- Axis on which a wheel-carrying rocker swings under a mobile robot, by 3° each way at most.
- Two fixed blocks hold it, each 20 mm thick with a 20 mm bore. Measured from the outer face of the first, they fill 0 to 20 and 89.4 to 109.4 mm.
- Each block has an M5 set screw from below, at 10 and 99.4 mm.
- Between them the rocker turns on two bronze bushes of 20 mm bore, which bear from 21.7 to 36.2 and from 73.2 to 87.7 mm.
- One bush can take 1.6 kN with the robot standing; allow double over sills.
- It must come out endways from the first block's side, to let the rocker drop for service, and must not wander out by itself.
- Close to the floor, with dust and some water. 450 a year.

With 3.2 kN on the bush nearest a block, the pin bends as a beam between the blocks' centres: 3,200 x 19 x 70.4 / 89.4 = 48 N m. On 20 mm that is about 61 MPa, which C45 carries easily. The bush sees 3,200 / (20 x 14.5) = 11 MPa.

I turn it from bar against the tailstock and blacken it. Apart from two grooves for the set screws, the running diameter is 19.96 mm from the head to the circlip's groove, so it slides through both blocks and both bushes from one side.

A head of 26 x 4 mm stops it at the first block. Beyond the second, a 19 mm groove takes a standard 20 mm circlip. The groove starts at 109.6 mm, 0.2 past the block's face, so the clip goes on without force. The set screws keep the pin from turning, so wear stays in the bushes. On the running diameter they would raise burrs: with only 0.04 mm of play, the one at 99.4 mm would score both bushes or jam when the pin is drawn out. So the screws bear in two turned grooves, 19 mm in diameter and 7 mm wide, centred at 10 and 99.4 mm, where a burr has 0.48 mm of room. At a groove's edge, 3.5 mm from the block's centre, the pin bends with only 3,200 x 70.4 / 89.4 x 3.5 mm = 8.8 N m, about 13 MPa on 19 mm. A chamfered tip leads it in.

The model, in CadQuery:

```python
"""Pivot pin."""

import cadquery as cq

ARM_X = 200
ARM_T = 20
PIN_D = 20
BUSH_FLANGE = 1.5
SLEEVE_IN = 16
SLEEVE_OUT = 50
BLOCK_THICK = 20
BLOCK_XS = [ARM_X - ARM_T / 2 + end + s * (BUSH_FLANGE + 0.2 + BLOCK_THICK / 2) for s, end in ((-1, -SLEEVE_IN), (1, SLEEVE_OUT))]


def turned(profile):
    """Revolves the closed profile of (diameter, z) about z."""
    return (
        cq.Workplane("XZ")
        .polyline([(d / 2, z) for d, z in profile])
        .close()
        .revolve(360, (0, 0, 0), (0, 1, 0))
    )


PIN_GRIP = BLOCK_XS[1] - BLOCK_XS[0] + BLOCK_THICK + 0.2
PIN_RUN = PIN_D - 0.04
PIN_RELIEF_D, PIN_RELIEF_W = 19, 7  # the set screws bear in these grooves, so that their burrs stay below the running diameter
PIN_RELIEFS = [(d, x - BLOCK_XS[0] + BLOCK_THICK / 2 + s * PIN_RELIEF_W / 2) for x in BLOCK_XS
               for d, s in ((PIN_RUN, -1), (PIN_RELIEF_D, -1), (PIN_RELIEF_D, 1), (PIN_RUN, 1))]
PIN = [(0, -4), (25, -4), (26, -3.5), (26, 0), (PIN_RUN, 0), *PIN_RELIEFS, (PIN_RUN, PIN_GRIP), (19, PIN_GRIP), (19, PIN_GRIP + 1.3), (PIN_RUN, PIN_GRIP + 1.3),  # groove to DIN 471
       (PIN_RUN, PIN_GRIP + 3.5), (PIN_RUN - 2, PIN_GRIP + 4.5), (0, PIN_GRIP + 4.5)]

result = turned(PIN)
```
